We need 4,000 of these a year, two for each desktop scanner. A pair holds the screen panel between them at a fixed tilt, and one shape should serve both sides.

Datum: middle of the foot, on the base's top face; x to the rear, y up.

- Base: 2.5 mm thick. An M2 × 8 screw comes up through it at x 0. A slot 5.3 × 2.8 mm lies at x 6.5.
- Screen panel: 2.5 ±0.15 mm thick, centred on x 3.5, y 57. It slopes down to the rear at 47° from the table. Its end has two tabs, 10 mm long and 2.5 mm proud, centred 21 mm up and down the slope. An M2 screw passes through this part into the panel's end, midway between them.

A thumb on the panel's upper edge gives each part 15 N square to the panel, 25 mm up the slope from its centre. That is 970 N mm about the datum, with 10 N down. No moulds; keep the works visible.

The job is a flat outline with slots, so it is laser cut from 2.5 mm clear acrylic. With no bend and no countersink, the same piece turns up on either side.

A head of 65 × 15 mm lies along the panel's slope and leaves about 6 mm of material round each tab slot. The slots are 10.3 × 2.8 mm, so the thickest panel has 0.15 mm of play.

The post is 20 mm wide. At the foot, 970 / (2.5 × 20² / 6) is only 6 MPa; the width gives the screw a 10 mm lever to the front edge, so it pulls with (970 − 10 × 10) / 10 = 87 N. A 20 mm radius eases the front corner under the head.

The foot has a 5 mm tab and a cross-shaped slot for a captive M2 nut, 2.8 mm above the edge. The screw tip stops 1 mm short of the slot's end. The nut bears on two ledges of 0.85 × 2.5 mm, at 87 / 4.25 = 20 MPa. The pocket's sharp corners see more and are the place to test.

The model, in FreeCAD:

```python
"""Side plate. x runs to the rear and y up, from the middle of the foot."""

from math import cos, radians, tan

import FreeCAD as App
import Part
from FreeCAD import Vector

SHEET, SHEET_LIMIT = 2.5, 0.15  # every plate is extruded acrylic, bought and gauged to this limit each way
CORNER = 3
PLAY = 2 * SHEET_LIMIT  # of a tab in its slot: the thickest sheet still has 0.15
NUT_PLAY = 0.1  # across a captive nut's flats, so that its corners can't turn
M2_CUT = 2.3
LEAD_IN = 0.5
M3_HEAD_H = 2
NUT_FLATS, NUT_H = 4, 1.6  # ISO 4032 M2
CROSS_DEPTH, CROSS_WEB = 6.5, 2.8  # cross slot: its depth, and from the edge to the nut
BASE_Z = M3_HEAD_H
BASE_TOP = BASE_Z + SHEET
TILT = 47
PANEL_Y, PANEL_Z = 123.5, 61.5
PANEL_TAB, PANEL_TAB_PITCH = 10, 42  # at the ends of the rails above and below the screen
POST_W, POST_Y = 20, 120
FOOT_TAB, FOOT_TAB_Y = 5, 6.5  # behind the screw, so that the base is whole where a push on the screen bends it
CHEEK_L, CHEEK_W = 65, 15  # the tilted head of a side plate
NECK_R, THROAT_R = 20, 1.5


def row(ways, pitch):
    return [(k - (ways - 1) / 2) * pitch for k in range(ways)]


def plate(points):
    """A sheet with this outline."""
    outline = Part.makePolygon(points + points[:1])
    return Part.Face(outline).extrude(Vector(0, 0, SHEET))


def block(length, width):
    """A rectangle of sheet, centred on the origin."""
    return Part.makeBox(length, width, SHEET, Vector(-length / 2, -width / 2, 0))


def edges_at(shape, point):
    """The upright edge through a corner of the outline."""
    middle = point + Vector(0, 0, SHEET / 2)
    return [e for e in shape.Edges if e.CenterOfMass.distanceToPoint(middle) < 0.01]


def tab(width):
    """Stands out from an edge on the x axis toward -y, with a lead-in."""
    return plate([
        Vector(-width / 2, 0, 0),
        Vector(-width / 2, LEAD_IN - SHEET, 0),
        Vector(-width / 2 + LEAD_IN, -SHEET, 0),
        Vector(width / 2 - LEAD_IN, -SHEET, 0),
        Vector(width / 2, LEAD_IN - SHEET, 0),
        Vector(width / 2, 0, 0),
    ])


def cross_slot():
    """Takes an M2 screw and its captive nut, from an edge on the x axis toward +y."""
    nut_w = NUT_FLATS + NUT_PLAY
    screw = Part.makeBox(M2_CUT, CROSS_DEPTH, SHEET, Vector(-M2_CUT / 2, 0, 0))
    nut = Part.makeBox(nut_w, NUT_H + PLAY, SHEET, Vector(-nut_w / 2, CROSS_WEB, 0))
    return screw.fuse(nut)


rear, high = PANEL_Y - POST_Y, PANEL_Z - BASE_TOP
cheek = App.Placement(Vector(rear, high, 0), App.Rotation(Vector(0, 0, 1), -TILT)).toMatrix()
underside = [high - CHEEK_W / 2 / cos(radians(TILT)) - (x - rear) * tan(radians(TILT)) for x in row(2, POST_W)]
neck, throat = Vector(-POST_W / 2, underside[0], 0), Vector(POST_W / 2, underside[1], 0)

post = plate([
    Vector(-POST_W / 2, 0, 0),
    Vector(POST_W / 2, 0, 0),
    throat + Vector(0, CORNER, 0),
    neck + Vector(0, CORNER, 0),
])
head = block(CHEEK_L, CHEEK_W)
head = head.makeFillet(CORNER, [e for e in head.Edges if e.BoundBox.ZLength > SHEET / 2])
side = post.fuse(head.transformed(cheek)).removeSplitter()
side = side.makeFillet(NECK_R, edges_at(side, neck))
side = side.makeFillet(THROAT_R, edges_at(side, throat))
side = side.fuse(tab(FOOT_TAB).translated(Vector(FOOT_TAB_Y, 0, 0))).removeSplitter()

side = side.cut(cross_slot())
side = side.cut(Part.makeCylinder(M2_CUT / 2, SHEET).transformed(cheek))
for x in row(2, PANEL_TAB_PITCH):
    slot = block(PANEL_TAB + PLAY, SHEET + PLAY).translated(Vector(x, 0, 0))
    side = side.cut(slot.transformed(cheek))

result = side.removeSplitter()
Part.show(result)
```
